This gear turns the hollow input of a robot's first-axis reducer, driven by a pinion of module 2 with 23 teeth whose axis lies 97 mm away. Taking the input's end face as zero, the input is 76 mm across with six M5 threads on a 63 circle, the pinion's teeth reach from -4 to +20, a standing cable tube of 45 mm passes through the middle, and the grease-filled chamber is 162 across and ends at +23. The tooth force peaks at 835 N at up to 1,170 rpm, and 200 gears are needed a year.

The centre distance fixes the tooth count: 97 × 2 / 2 - 23 = 74. That makes the gear 152 mm across the tips, 5 mm clear of the chamber all round.

At 835 N on a 20 mm face, bending is only about 50 MPa, so wear decides the material. 16MnCr5 is turned, hobbed and case hardened, and the pilot is then ground, because hardening moves it.

A socket 3 mm deep centres the gear on the 76 mm input. The web above it is 11.5 mm thick. The M5 heads lie in a recess 5.5 mm deep, so nothing stands above the teeth. The 50 mm bore leaves 2.5 mm round the cable tube. Teeth are cut 0.12 mm thin for backlash.

The part in CadQuery (millimetres):

```python
"""Centre gear. Z counts up from the foot of the robot's base; the input's end face, the brief's zero, lies at Z = 235."""

import math
import cadquery as cq

CLEAR = {3: 3.4, 4: 4.5, 5: 5.5, 6: 6.6, 8: 9, 10: 11, 12: 13.5, 16: 18}
MODULE = 2
GEAR_TEETH = 74
BACKLASH = 0.12
GEAR_Z = 232
GEAR_W = 20


def polar(r, angle):
    return r * math.cos(math.radians(angle)), r * math.sin(math.radians(angle))


def ring(d, count, start=0):
    return [polar(d / 2, start + 360 * k / count) for k in range(count)]


def gear_outline(teeth, z):
    """Involute teeth of 20 degrees, the first on +X."""
    pitch = MODULE * teeth / 2
    base, root, tip = pitch * math.cos(math.radians(20)), pitch - 1.25 * MODULE, pitch + MODULE
    middle = (root + tip) / 2

    def involute(r):
        a = math.acos(base / r)
        return math.tan(a) - a

    def at(r, side, k):
        half = (math.pi * MODULE / 2 - BACKLASH) / (2 * pitch) + involute(pitch) - involute(r)
        return polar(r, 360 * k / teeth + side * math.degrees(half))

    outline = cq.Workplane("XY", origin=(0, 0, z)).moveTo(*at(root, -1, 0))
    for k in range(teeth):
        outline = (
            outline
            .threePointArc(at(middle, -1, k), at(tip, -1, k))
            .threePointArc(at(tip, 0, k), at(tip, 1, k))
            .threePointArc(at(middle, 1, k), at(root, 1, k))
            .threePointArc(polar(root, 360 * (k + 0.5) / teeth), at(root, -1, k + 1))
        )
    return outline.close()


J1_INPUT_SPOTS = ring(63, 6)
J1_INPUT_D = 76
J1_INPUT_TOP = GEAR_Z + 3
GEAR_TOP, GEAR_WEB = GEAR_Z + GEAR_W, GEAR_Z + GEAR_W - 5.5
GEAR_R = MODULE * (GEAR_TEETH + 2) / 2
GEAR_BLANK = [
    (J1_INPUT_D / 2 + 0.5, GEAR_Z),
    (GEAR_R - 0.5, GEAR_Z),
    (GEAR_R, GEAR_Z + 0.5),
    (GEAR_R, GEAR_TOP - 0.5),
    (GEAR_R - 0.5, GEAR_TOP),
    (40, GEAR_TOP),
    (40, GEAR_WEB),
    (25, GEAR_WEB),
    (25, J1_INPUT_TOP),
    (J1_INPUT_D / 2, J1_INPUT_TOP),
    (J1_INPUT_D / 2, GEAR_Z + 0.5),
]

gear = (
    cq.Workplane("XZ")
    .polyline(GEAR_BLANK)
    .close()
    .revolve(360, (0, 0, 0), (0, 1, 0))
    .intersect(gear_outline(GEAR_TEETH, GEAR_Z).extrude(GEAR_W))
    .copyWorkplane(cq.Workplane("XY", origin=(0, 0, GEAR_WEB)))
    .pushPoints(J1_INPUT_SPOTS)
    .hole(CLEAR[5])
)

result = gear
```
